Two undriven guide rollers of a pipe crawler share one rotating shaft; design that shaft. Measure x along it from the guide ring's front edge.

- Rollers: 25 mm wide, 8 mm bore with a 2 mm keyway (DIN 6885), centred at x 11.75 and 166.25. The front one guides and must not shift. The rear one finds its own track and needs 0.5 mm either way.
- Bearings: two 688 (8 × 16 × 5), at x 30.5 to 35.5 and 142 to 147, tight on the shaft.
- Spacer sleeves of 8.1 mm bore, 6.25 mm long, sit between each bearing and its roller.
- Blocks stand at x -4 and 182. They are unscrewed before a roller comes off.

Each roller carries up to 260 N. Speed is about 10 rpm, outdoors and wet. Rollers must come off without disturbing the bearings. 100 a year.

The rollers overhang their bearings, so bending at the bearing decides. It is greatest at the rear, with the roller floated 0.5 mm outward: 260 N × 22.25 mm / 50.3 mm³ = 115 MPa on the 8 mm journal. Stainless 303 carries that, resists rust and turns well.

Between the bearings the shaft is 10 mm, which gives shoulders at x 35.5 and 142. The journals are 8.005 mm under the bearings for a tight fit and 7.975 mm beyond, so sleeves and rollers slide on and off by hand. Under each roller lies a keyway 12 mm long and 1.2 mm deep; both are cut in one set-up.

A circlip groove of 7.6 mm ends each side. The front groove starts at the roller's face, and the rear one 0.5 mm beyond it, which gives the float. The ends stop at x -2.55 and 181.05, clear of the blocks by 1.45 mm in front and 0.95 mm at the rear. The shaft is turned from ground bar on a centre, so each end has a centre hole, 1.6 mm with a mouth of 3.35 mm and 3.5 mm deep. With a plain end, the 39 mm that stand out of the collet would give 0.026 mm at the tip under 50 N from the tool. The end would come out 0.05 mm too thick, at 8.03 mm, and the 8 mm rollers wouldn't pass it.

The part in FreeCAD (millimetres):

```python
"""Idler shaft. It lies along z, which is the brief's x, from the ring's front edge; x here points across the shaft."""

import FreeCAD as App
import Part
from FreeCAD import Vector

REAR = Vector(1, 0, 0)
UP = Vector(0, 0, 1)
LEAD_IN = 0.3
JOURNAL_TIGHT = 0.005
JOURNAL_LOOSE = 0.025  # outboard of the bearings, sleeves and rollers slide on
BEARINGS = {"6800": (10, 19, 5, 12.9), "688": (8, 16, 5, 10.6), "696": (6, 15, 5, 8.9), "683": (3, 7, 3, 4.3)}
CIRCLIPS, CLIP_PLAY, CLIP_EDGE = {6: (0.7, 5.7, 2.7, 1.3), 8: (0.8, 7.6, 3.2, 1.5), 10: (1, 9.6, 3.3, 1.8)}, 0.1, 0.9
KEYS = {8: (2, 12, 1.2, 1), 10: (3, 16, 1.8, 1.4)}
CENTRE_D, CENTRE_MOUTH, CENTRE_DEEP = 1.6, 3.35, 3.5  # centre holes of 60 degrees, which the shaft is turned on
RING_W = 178
RIBS = 5
RIB_PITCH = 4.7
BAND_X = RIBS * RIB_PITCH / 2  # from the ring's edge to the middle of a roller's track
STEP_X = 150
PLATE_T = 8
REAR_PLATE_X = STEP_X - PLATE_T
IDLER_SHAFT_D = 10
ROLLER_W = 25
SHOULDERS = (35.5, REAR_PLATE_X)
BEARING_W = BEARINGS["6800"][2]
ROLLER_FLOAT = 0.5
ROLLER_XS = (BAND_X, RING_W - BAND_X)
IDLER_JOURNAL = BEARINGS["688"][0]


def stadium(span, width):
    """A slot's face across x, with its length along z."""
    r, end = width / 2, span / 2
    return Part.Face(Part.Wire([
        Part.LineSegment(Vector(0, r, -end), Vector(0, r, end)).toShape(),
        Part.Arc(Vector(0, r, end), Vector(0, 0, end + r), Vector(0, -r, end)).toShape(),
        Part.LineSegment(Vector(0, -r, end), Vector(0, -r, -end)).toShape(),
        Part.Arc(Vector(0, -r, -end), Vector(0, 0, -end - r), Vector(0, r, -end)).toShape(),
    ]))


def turn(profile, arc=360):
    """Revolves (radius, z) corners about z."""
    points = [Vector(r, 0, z) for r, z in profile]
    return Part.Face(Part.makePolygon(points + points[:1])).revolve(Vector(0, 0, 0), UP, arc)


def clip_grooves(journal):
    """The inner and the outer wall of the groove at each end of a roller shaft."""
    width = CIRCLIPS[journal][0] + CLIP_PLAY
    front, rear = ROLLER_XS[0] - ROLLER_W / 2, ROLLER_XS[1] + ROLLER_W / 2 + ROLLER_FLOAT
    return (front, front - width), (rear, rear + width)


def roller_shaft(journal, body):
    """Along z, with a keyway toward +x under each roller, and a centre hole in each end."""
    tight, loose, groove = (journal + JOURNAL_TIGHT) / 2, (journal - JOURNAL_LOOSE) / 2, CIRCLIPS[journal][1] / 2
    key, key_l, sunk, _ = KEYS[journal]

    def half(walls, shoulder, outward):
        (inner, outer), step = walls, shoulder + outward * (BEARING_W - LEAD_IN)
        tip = outer + outward * CLIP_EDGE
        cone, floor = tip - outward * (CENTRE_MOUTH - CENTRE_D) / 2 * 3**0.5, tip - outward * CENTRE_DEEP
        return [(0, floor), (CENTRE_D / 2, floor), (CENTRE_D / 2, cone), (CENTRE_MOUTH / 2, tip), (loose - LEAD_IN, tip), (loose, tip - outward * LEAD_IN), (loose, outer), (groove, outer), (groove, inner), (loose, inner),
                (loose, step), (tight, step - outward * LEAD_IN), (tight, shoulder), (body / 2, shoulder)]

    front, rear = map(half, clip_grooves(journal), SHOULDERS, (-1, 1))
    shaft = turn(front + rear[::-1])
    for z in ROLLER_XS:
        keyway = stadium(key_l - key, key).extrude(REAR * key)
        shaft = shaft.cut(keyway.translated(Vector(journal / 2 - sunk, 0, z)))
    return shaft


result = roller_shaft(IDLER_JOURNAL, IDLER_SHAFT_D)
Part.show(result)
```
